- One of two side plates that hold a quadcopter's folding leg. This one alone takes the leg's lock.
- Datum: leg pivot, x outward, z up, in mm. Pivot screw: M3.
- Above: a mounting block from z = 12 to 20 and x = −12.5 to 20.5, with M2.5 threads at (−8.5, 16) and (17, 16).
- Between them lies a floor plate, z = 10 to 12. It has a slot 2.2 wide from x = −14.7 to −2.3, and ends at x = 12.
- The leg hangs 18° outward from vertical and folds 72° up to level.
- Lock screw: 4.96 mm shoulder, at (−5.7, −20.3) with the leg down and (7, −11.7) folded. It must leave no swing but forgive small errors in its distance from the pivot.
- Leg clip, 2.2 mm screws: (−0.3, −36.2), (−7, −38.3).
- Hard landing: 4.2 N m about the pivot.
- 200 a year.

The loads lie in the plate's own plane, so a flat piece routed from 2 mm phenolic laminate is enough; it also fits the 2.2 mm floor slot.

At the top it splits in two. An 8 mm tab goes up through the slot and a 7 mm ear passes outside the floor's edge with 1.5 mm to spare. Each takes one M2.5 screw into the block.

The lock's hole with the leg down is 21 mm from the pivot, so 4.2 N m gives 200 N. On a 5 mm shoulder in 2 mm laminate that is 20 MPa. Both lock holes are short slots pointing at the pivot: 5.1 mm across the swing, and 5.7 mm the other way, which takes up errors in distance. Across the swing the shoulder still has 0.14 mm of play, so the lock alone lets the leg swing by 0.4° when down, and by 0.6° when folded, as that hole is only 13.6 mm from the pivot. With the leg down, the clip steadies it within that; folded, the leg is out of the clip. The brief allows no swing, so the plate as drawn misses this need: both slots must be routed 4.9 mm across and eased by hand to a push fit on the shoulder, and stay 5.7 mm long. The outline is kept full round the lower slot.

Below, the plate narrows and follows the leg down to the clip's two screws. All its corners are rounded to 1.1 mm for the cutter.

The part in build123d (millimetres):

```python
"""Rear cheek, drawn flat from the leg's pivot: x points outward, and y is the brief's z."""

import math
from build123d import *

PLATE_T = 2
BELLY_Z = 209  # underside of the floor plate, from the ground, as is the pivot's height LEG_Z
CUTTER_R = 1.1  # inside corners of routed plates
M2_CLEAR, M25_CLEAR, M3_CLEAR = 2.4, 2.7, 3.2
CLIP_SCREWS = (11.5, 18.5)
LEG_Z = 199
LEG_SPLAY = 18
LEG_FOLD = 90 - LEG_SPLAY
LEG_CLIP_AT = 34.3
LOCK_SIDE = -11.7
LOCK_DOWN = 17.5
LOCK_FOLDED = 7
LOCK_SLOT = (5.7, 5.1)
CHEEK_TAB, CHEEK_EAR, CHEEK_TOP = (-12.5, -4.5), (13.5, 20.5), 20
CHEEK_FLANK = [(23.5, 10.5), (18, -1), (13.5, -11.5), (10.3, -28), (11.5, -36.5), (9.5, -40.5), (3, -43.5), (-4, -44.5), (-5.5, -47), (-10.5, -47),
               (-14, -43), (-13, -39), (-6.5, -27.5), (-7, -23), (-9.5, -20.5), (-12.5, -10.5), (-12, -2.5), (-16, 0)]
CHEEK_WINDOW, CHEEK_WINDOW_D, CHEEK_SLOT = (2.5, -10.3), 12.4, (6.8, 12)
REAR_FLANK = [*CHEEK_FLANK[:13], (-7, -25), (-10.3, -22), *CHEEK_FLANK[15:]]  # fuller round the lock screw
CHEEK_SCREWS = [(-8.5, 16), (17, 16)]


def turned(x, y, angle):
    c, s = math.cos(math.radians(angle)), math.sin(math.radians(angle))
    return (x * c - y * s, x * s + y * c)


LEG_CLIP_SCREWS = [turned(-back, -LEG_CLIP_AT, LEG_SPLAY) for back in CLIP_SCREWS]
SOCKET_LOCKS = [(LOCK_SIDE, -LOCK_DOWN), (LOCK_SIDE, -LOCK_FOLDED)]
CHEEK_LOCKS = [turned(*hole, LEG_SPLAY + fold) for hole, fold in zip(SOCKET_LOCKS, (0, LEG_FOLD))]
flank = REAR_FLANK
locked = True

edge = BELLY_Z - LEG_Z
top = [(CHEEK_FLANK[-1][0], edge), (CHEEK_TAB[0], edge), (CHEEK_TAB[0], CHEEK_TOP), (CHEEK_TAB[1], CHEEK_TOP), (CHEEK_TAB[1], edge),
       (CHEEK_EAR[0], edge), (CHEEK_EAR[0], CHEEK_TOP), (CHEEK_EAR[1], CHEEK_TOP)]
with BuildPart() as plate:
    with BuildSketch() as outline:
        Polygon(*reversed(top + flank), align=None)
        fillet(outline.vertices(), CUTTER_R)
        if locked:
            for x, y in CHEEK_LOCKS:
                with Locations((x, y)):
                    SlotOverall(*LOCK_SLOT, rotation=math.degrees(math.atan2(y, x)), mode=Mode.SUBTRACT)
        else:
            with Locations(CHEEK_WINDOW):
                Circle(CHEEK_WINDOW_D / 2, mode=Mode.SUBTRACT)
                with Locations((0, -CHEEK_SLOT[1] / 2)):
                    SlotCenterToCenter(CHEEK_SLOT[1], CHEEK_SLOT[0], rotation=90, mode=Mode.SUBTRACT)
    extrude(amount=PLATE_T)
    for places, d in [([(0, 0)], M3_CLEAR), (CHEEK_SCREWS, M25_CLEAR), (LEG_CLIP_SCREWS, M2_CLEAR)]:
        with Locations(*places):
            Hole(d / 2)

result = plate.part
```
